- A serving robot carries a loose tub of dirty dishes, 10 kg plus the tub. This part is what the tub stands in; it also keeps spills off the electronics below.
- Datum: robot's axis and floor, front toward -y.
- Below: a level metal deck at 280.84 mm, with M4 threads at (±80, ±80) and large openings toward the front and sides. Six M6 screw heads stand 3.3 high on it, at (±55, -62), (±120, 45) and (±118, 130).
- Tub: 246.2 tall with its rim wanted at 534; radius 186 at the rim, front flattened at 165, sides tapering 0.7 degrees. It stands on rings 3 high, of radius 60 and 142.
- Around: the body's sills. The front one's top is at 378 over the axle and falls forward at 18.8 degrees; the rear one is level at 400. Both are 3.5 thick and fall outward at 0.6 degrees; their heights are given at x = ±87.
- The two pillars stand between y = 61 and y = 165, and the sills turn up into them with radii of 70 in front and 30 behind. There, covers with an inner radius of 188.5 start at 425.2.
- Soup, grease, mop water. 2,000 a year.

A one-piece basin has no seams to leak, so it is moulded in PC-ABS, with 2.5 mm walls, a 3 mm floor and 0.6 degrees of draft. It copies the tub's round shape and flat front, with 188.5 mm of radius at its top, so the tub drops in easily and can't turn far.

The tub's height puts the floor at 287.84, which leaves 4 mm between its underside and the deck. Two ring ribs, at radii of 60 and 150, stand on the deck close under the tub's own rings, so, except over the deck's openings, the weight goes almost straight down. Four bosses do the same at the screws, and a small foot in the centre takes the sprue out of sight.

The four screw holes do pierce the floor, so each M4 button head needs a nylon washer under it as a seal. Head and washer are 2.2 + 0.8 = 3.0 mm high, which is all the room that the tub's rings give, so on a flat floor the tub's underside would touch them. Each washer's seat is therefore sunk 0.5 mm into the floor, 10 mm across, which leaves 0.5 mm between the heads and the tub.

The rim reaches 425 at the pillars, to meet their covers. Elsewhere it is cut to run 0.2 mm under the sills. Closed-cell foam tape, 5 x 5 mm, is stuck round its outside there, 1.5 mm proud of the rim, and the sills press on it to seal the gap. In front that still leaves a basin about 29 mm deep.

The model, in OpenSCAD:

```openscad
// Well liner.

$fn = 96;
LARGE_FN = 240;  // for the well and its ring ribs
eps = 0.01;

STEEL_T = 3.04;
DECK_T = 3.04;
PLATE_T = 4.76;
CLEAR_4 = 4.5;  // clearance hole for M4
WALL = 3;
THIN_WALL = 2.5;
BODY_WALL = 3.5;
SEAM_GAP = 0.2;
DRAFT = 0.6;  // upright walls lean so that they leave the mould
SPACER_BOSS = 8.4;
FLOOR_Z = 100;
BLOCK_L = 80;
UPPER_POST_L = 90;
FLOOR_TOP = FLOOR_Z + STEEL_T;
DECK_Z = FLOOR_TOP + BLOCK_L;
DECK_TOP = DECK_Z + DECK_T;
UPPER_Z = DECK_TOP + UPPER_POST_L;
UPPER_TOP = UPPER_Z + PLATE_T;
WELL_R = 188.5;
WELL_FLAT = 167.5;
SILL_Z = 378;  // the front sill's top, where it crosses the axle
SILL_SLOPE = 18.8;
PILLAR_FRONT = 61;
PILLAR_REAR = 165;
FRONT_CORNER = 70;
REAR_CORNER = 30;
REAR_SILL = 400;
SOFFIT_Z = 721.5;
COLLAR_SEAM = 87;
LINER_TOP = 425;
LINER_LIFT = 4;
LINER_SCREW = [80, 80];
LINER_Z = UPPER_TOP + LINER_LIFT;
TUB_Z = LINER_Z + WALL;
WASHER_SEAT = [10, 0.5];  // diameter and depth; sunk so that the screw heads clear the tub

function unit(v) = v / norm(v);

function sill(y) = SILL_Z + y * tan(SILL_SLOPE);

// The arc that rounds corner b on the way from a to c, with more steps on larger radii.
function fillet(a, b, c, radius) =
    let (
        u = unit(a - b),
        v = unit(c - b),
        half = acos(u * v) / 2,
        centre = b + unit(u + v) * radius / sin(half),
        start = b + u * radius / tan(half) - centre,
        from = atan2(start[1], start[0]),
        turn = u[1] * v[0] - u[0] * v[1] > 0 ? 1 : -1,
        sweep = 180 - 2 * half,
        steps = ceil(sweep * sqrt(radius) / 24)
    )
    [for (i = [0 : steps])
        let (angle = from + turn * sweep * i / steps)
        centre + radius * [cos(angle), sin(angle)]];

// An opening with its two pillar corners rounded, drafted along x from the plane x = COLLAR_SEAM.
module window(corners, radius, grow) {
    outline = concat(
        [corners[0]],
        fillet(corners[0], corners[1], corners[2], radius),
        fillet(corners[1], corners[2], corners[3], radius),
        [corners[3]]
    );
    hull()
        for (x = [-30, 250])
            translate([x, 0, 0])
                rotate([90, 0, 90])
                    linear_extrude(eps)
                        offset(delta = grow + (x - COLLAR_SEAM) * tan(DRAFT))
                            polygon(outline);
}

// The openings before and behind the pillars, for the +x side.
module windows(grow) {
    window([
        [-260, sill(-260)],
        [PILLAR_FRONT, sill(PILLAR_FRONT)],
        [PILLAR_FRONT, SOFFIT_Z - 0.5],
        [-260, SOFFIT_Z + 3]
    ], FRONT_CORNER, grow);
    window([
        [260, REAR_SILL],
        [PILLAR_REAR, REAR_SILL],
        [PILLAR_REAR, SOFFIT_Z],
        [260, SOFFIT_Z + 1]
    ], REAR_CORNER, grow);
}

// A solid drum with a flat front, of this size at its top, that tapers down to a rounded foot.
module flat_cup(radius, flat, z, lean, corner) {
    shrink = (z[1] - z[0]) * tan(lean);
    side = [
        [shrink - flat, z[0] - 0.5],
        [250, z[0] - 0.5],
        [250, z[1] + 1],
        [-flat - tan(lean), z[1] + 1]
    ];
    profile = [
        [0, z[0]],
        [radius - shrink, z[0]],
        [radius, z[1]],
        [0, z[1]]
    ];
    intersection() {
        translate([-250, 0, 0])
            rotate([90, 0, 90])
                linear_extrude(500)
                    polygon(concat(
                        fillet(side[3], side[0], side[1], corner),
                        [side[1], side[2], side[3]]
                    ));
        rotate_extrude($fn = LARGE_FN)
            polygon(concat(
                [profile[0]],
                fillet(profile[0], profile[1], profile[2], corner),
                [profile[2], profile[3]]
            ));
    }
}

// The well: grow = 0 is its inner face.
module liner_form(grow, past = 0) {
    more = grow + past * tan(DRAFT);
    flat_cup(WELL_R + more, WELL_FLAT + more,
             [TUB_Z - grow * WALL / THIN_WALL, LINER_TOP + past], DRAFT, 8 + grow);
}

module ring_rib(radius) {
    rotate_extrude($fn = LARGE_FN)
        polygon([
            [radius - 1, UPPER_TOP],
            [radius + 1, UPPER_TOP],
            [radius + 1.2, LINER_Z + 1],
            [radius - 1.2, LINER_Z + 1]
        ]);
}

// A screw boss that hangs below the floor and is rooted in it.
module spacer_boss(sunk = 1) {
    height = LINER_LIFT + sunk;
    translate([0, 0, UPPER_TOP])
        cylinder(h = height, r1 = SPACER_BOSS / 2, r2 = SPACER_BOSS / 2 + height * tan(DRAFT));
}

module at_screws() {
    for (x = [-1, 1], y = [-1, 1])
        translate([x * LINER_SCREW[0], y * LINER_SCREW[1], 0])
            children();
}

module liner() {
    difference() {
        union() {
            difference() {
                liner_form(THIN_WALL);
                liner_form(0, 5);
                windows(BODY_WALL + SEAM_GAP);
                mirror([1, 0, 0])
                    windows(BODY_WALL + SEAM_GAP);
            }
            translate([0, 0, UPPER_TOP])
                cylinder(h = LINER_LIFT + 1, r1 = 3, r2 = 3.2);
            for (radius = [60, 150])  // ring ribs stand on the upper deck
                ring_rib(radius);
            at_screws()
                spacer_boss();
        }
        at_screws() {
            translate([0, 0, UPPER_TOP - 1])
                cylinder(h = TUB_Z - UPPER_TOP + 2, d = CLEAR_4);
            translate([0, 0, TUB_Z - WASHER_SEAT[1]])
                cylinder(h = WASHER_SEAT[1] + 1, d = WASHER_SEAT[0]);
        }
    }
}

liner();
```
